- Stores 2.65 litres of half water, half glycol in a benchtop chiller, with air above for expansion. Coolant is at 0 to 45 °C, and below 70 °C in a fault.
- Datum: middle of its underside, x right, y forward, z up, in mm.
- Stands on a foam pad, held down by two 14 mm straps over foam at y ±63.
- Room, without foam: x ±90, y −100 to 160.
- Filler: screw cap, thread 48 × 3, sealing at z 131 above (−19, 0). A drained well, with a 54 mm opening, is welded to the roof at z 110 round it.
- Strainer, 37 mm across, lifts out through the filler from the pump outlet.
- Welded fittings, each needing a flat land 4 mm wide round its hole: pump outlet 25 mm, below at (−19, 0); return 18 mm, below at (42, −39); level tube 6 mm, roof (50, 35) and front wall x 50, z 36.
- No pressure may build up.
- 2,000 a year.

A closed tank with one neck suits blow moulding, which makes the body in one piece. Polypropylene withstands glycol and 70 °C, and its fittings can be welded on.

- The body is 170 × 190 × 110 mm with 3 mm walls. It holds about 2.96 litres inside, so 2.65 litres leave 0.3 litres of air.
- Edges have a 25 mm radius, because blown plastic thins in sharp corners. The floor and roof keep a flat of 120 × 140 mm, and all hose and level fittings land on flats.
- The neck stands straight above the pump outlet. Its bore is 48 − 2 × 3 = 42 mm, so the 37 mm strainer lifts straight out.
- The neck's thread is moulded with the body, and the other openings are drilled afterwards.
- A 1.5 mm hole in the neck, 7 mm above the roof, lets the tank breathe. Any overflow runs into the drained well.

The model, in build123d:

```python
"""Reservoir. Holds 2.65 l with air above it"""

from math import radians, tan
from build123d import *

DECK_Z = 283
FILL_AT = (-19, 315)
TANK, TANK_R, TANK_WALL, FOAM, PAD_SQUEEZE = (170, 190, 110), 25, 3, 6, 1
TANK_Y, TANK_Z = FILL_AT[1], DECK_Z + FOAM - PAD_SQUEEZE
NECK_D = 48
NECK_H = 21
NECK_R = 3
SPIGOTS = [FILL_AT, (42, 276)]
SPIGOT_HOLES = (25, 18)
LEVEL_X = 50
LEVEL_LOW_Z = 324
LEVEL_TOP_Y = 350
LEVEL_D = 6
FRONT = (0, 1, 0)
UP = (0, 0, 1)
DOWN = (0, 0, -1)
CUT = Mode.SUBTRACT


def floor(z):
    return Plane.XY.offset(z)


def rounds(plane, points, d, depth, mode=Mode.ADD, taper=0):
    """Round bosses or holes from a plane."""
    pin = revolved([(0, 0), (d / 2, 0), (d / 2 - abs(depth) * tan(radians(taper)), depth), (0, depth)])
    add([plane.location * Pos(at) * pin for at in points], mode=mode)


def turned(outline, place=Location(), mode=Mode.ADD):
    """An outline of (radius, z), revolved."""
    with BuildPart(mode=Mode.PRIVATE) as body:
        with BuildSketch(Plane.XZ):
            Polygon(*outline, align=None)
        revolve(axis=Axis.Z)
    add(place * body.part, mode=mode)


def revolved(outline):
    with BuildPart() as piece:
        turned(outline)
    return piece.part


def tank_outside(inset=0, neck=NECK_H):
    with BuildPart() as solid:
        with Locations((0, 0, TANK[2] / 2)):
            Box(*(v - 2 * inset for v in TANK))
        fillet(solid.edges(), TANK_R - inset)
        rounds(floor(TANK[2] - inset), [(FILL_AT[0], 0)], NECK_D - 2 * inset, neck + inset)
        fillet(solid.edges().filter_by(GeomType.CIRCLE).sort_by_distance((FILL_AT[0], 0, TANK[2] - inset))[0], NECK_R + inset)
    return solid.part


TANK_HOLES = [*[((x, y - TANK_Y, 0), DOWN, d) for (x, y), d in zip(SPIGOTS, SPIGOT_HOLES)],  # place, way out, diameter
              ((LEVEL_X, LEVEL_TOP_Y - TANK_Y, TANK[2]), UP, LEVEL_D), ((LEVEL_X, TANK[1] / 2, LEVEL_LOW_Z - TANK_Z), FRONT, LEVEL_D),
              ((FILL_AT[0], NECK_D / 2, TANK[2] + 7), FRONT, 1.5)]  # breather, which overflows into the drained well

outside, hollow = tank_outside(), tank_outside(TANK_WALL)
with BuildPart() as tank:
    add(outside)
    add(hollow, mode=CUT)
    for at, way, d in TANK_HOLES:
        rounds(Plane(at, z_dir=way), [(0, 0)], d, -2 * TANK_WALL, CUT)

result = tank.part
```
